- One of three blades on the fixed-pitch tail rotor of a 16.5 kg electric helicopter. Crews replace it in the field after a strike, so it must be cheap.
- Hub: a flat disc 44 mm across. For each blade it has two M3 threads on a radial line, 9.5 and 17.5 mm from the axis. The blades stand 120° apart.
- Midway between blades, 5.5 mm screw heads stand on the disc, 11 mm from the axis.
- 6,000 rpm, anticlockwise seen from the blades' side of the disc. The thrust is toward the disc. Together the blades give 9 N in hover and 17.5 N at most.
- Tip radius no more than 175 mm.
- Rain, grit, tall grass. 360 a year, plus spares.

A twisted blade that is often replaced, at a few hundred a year, suits sintered PA12. The twist costs nothing extra, and no mould is needed. Paint closes the surface.

The tip is at 160 mm, where the speed is 100 m/s. The inner blade moves slower through the same inflow, so it stands steeper: 30° at 50 mm, falling to 13° at the tip. The chord is widest, 29 mm, from 50 to 75 mm, and shrinks to 7 mm. This keeps mass away from the tip.

The root is a flat tab 5 mm thick with two 3.2 mm holes, so the blade can't swing. It narrows toward the axis, between the screw heads.

The tab also fits the hub upside down. Turned over, the thin edge leads and the blade loses thrust. So the word OUT is sunk into the face away from the disc (z = 5 at the root), near 55 mm, 5 mm high and about 0.5 mm deep. Its strokes are 1 mm wide, so that paint doesn't fill them. The blade is widest there, and less stressed than at the tab.

The blade weighs about 9 g, balanced near 69 mm, and pulls about 245 N. Across the outer hole that is 4.7 MPa. With bending at full thrust I estimate 20 MPa just outside the tab. Fatigue life is to be tested.

The part in build123d (millimetres):

```python
"""Tail blade. Span along x, leading edge toward +y, thrust toward -z."""

from collections import namedtuple
from build123d import *

TAIL_R = 160
TAIL_ROOT_HOLES = (9.5, 17.5)
TAIL_SECTIONS = [(34, 21, 26, 5), (50, 29, 30, 4.6), (75, 29, 24, 3.8), (110, 22, 18, 2.9), (150, 12, 14, 2), (TAIL_R, 7, 13, 1.6)]  # radius, chord, angle, thickness
X, Y, Z = Vector(1, 0, 0), Vector(0, 1, 0), Vector(0, 0, 1)
UP = (Align.CENTER, Align.CENTER, Align.MIN)
THREAD_PITCH = {2: 0.4, 2.5: 0.45, 3: 0.5, 4: 0.7, 5: 0.8, 6: 1, 7: 0.75, 8: 0.75}


def at(point, z=Z, x=None):
    return Plane(Vector(point), x_dir=x, z_dir=z).location


def outline(points, r=0):
    """A polygon. Its corners have the radius r, or the one that a point gives as its third number."""
    with BuildSketch() as sketch:
        Polygon(*[p[:2] for p in points], align=None)
        for p in points:
            if radius := p[2] if len(p) > 2 else r:
                fillet(sketch.vertices().sort_by_distance((*p[:2], 0))[0], radius)
    return sketch.sketch


def both_halves(points):
    """Points of one half of an outline, followed by their mirror images across its first axis."""
    return [*points, *[(p[0], -p[1], *p[2:]) for p in points[::-1] if p[1]]]


def peg(point, along, d, length, mode=Mode.ADD):
    with Locations(at(point, along)):
        Cylinder(d / 2, length, align=UP, mode=mode)


Bore = namedtuple("Bore", "at along d depth how through")


def bores(points, along, d, depth, how="drill", through=False):
    """Holes that start at the points. how: drill, flat (a flat floor), tap, ream or seat (bored, with a lead-in)."""
    return [Bore(Vector(p), Vector(along), d, depth, how, through) for p in points]


def pilot_depth(hole):
    return hole.depth + 3 * THREAD_PITCH[hole.d]


def drill(holes):
    for hole in holes:
        peg(hole.at, hole.along, hole.d, hole.depth, Mode.SUBTRACT)
        if hole.how == "tap" and not hole.through:
            peg(hole.at, hole.along, hole.d - THREAD_PITCH[hole.d], pilot_depth(hole), Mode.SUBTRACT)
        if hole.how == "seat":
            with Locations(at(hole.at, hole.along)):
                Cone(hole.d / 2 + 0.3, hole.d / 2, 0.3, align=UP, mode=Mode.SUBTRACT)


TAIL_ROOT_T = 5
OUT_X, OUT_ANGLE, OUT_FLOOR = 55, 29, 1.7  # the word's middle, the blade's angle there, and the word's floor above the blade's middle plane
OUT_STROKES = [(-6.5, 0, 1, 5), (-3.5, 0, 1, 5), (-5, 2, 4, 1), (-5, -2, 4, 1),  # O: middle and size of each stroke
               (-1.5, 0, 1, 5), (1.5, 0, 1, 5), (0, -2, 4, 1),  # U
               (5, 0, 1, 5), (5, 2, 4, 1)]  # T


def tail_section(r, chord, angle, thick):
    back = [(chord * (u - 0.42), 0.4 + (thick / 2 - 0.4) * h) for u, h in ((1, 0), (0.65, 0.7), (0.3, 1), (0.08, 0.6))]
    with BuildSketch(Plane((r, 0, TAIL_ROOT_T / 2), x_dir=-Y.rotate(Axis.X, -angle), z_dir=X)) as sketch:
        with BuildLine():
            Spline(*back, (-0.42 * chord, 0), *[(u, -v) for u, v in back[::-1]])
            Line(back[0], (back[0][0], -back[0][1]))
        make_face()
    return sketch.sketch


with BuildPart() as blade:
    loft([tail_section(*s) for s in [(22.6, 13, 0, 4.8), *TAIL_SECTIONS]])
    extrude(outline(both_halves([(5, 3, 1), (9, 6, 2), (24, 7.5, 1)])), TAIL_ROOT_T)
    drill(bores([(r, 0, 0) for r in TAIL_ROOT_HOLES], Z, 3.2, TAIL_ROOT_T))
    # OUT shows the face that looks away from the hub
    with BuildSketch(Plane((OUT_X, 0, TAIL_ROOT_T / 2), x_dir=X, z_dir=Z.rotate(Axis.X, -OUT_ANGLE)).offset(OUT_FLOOR)):
        for x, y, wide, high in OUT_STROKES:
            with Locations((x, y + 1.5)):  # where the section is thickest
                Rectangle(wide, high)
    extrude(amount=2, mode=Mode.SUBTRACT)

result = blade.part
```
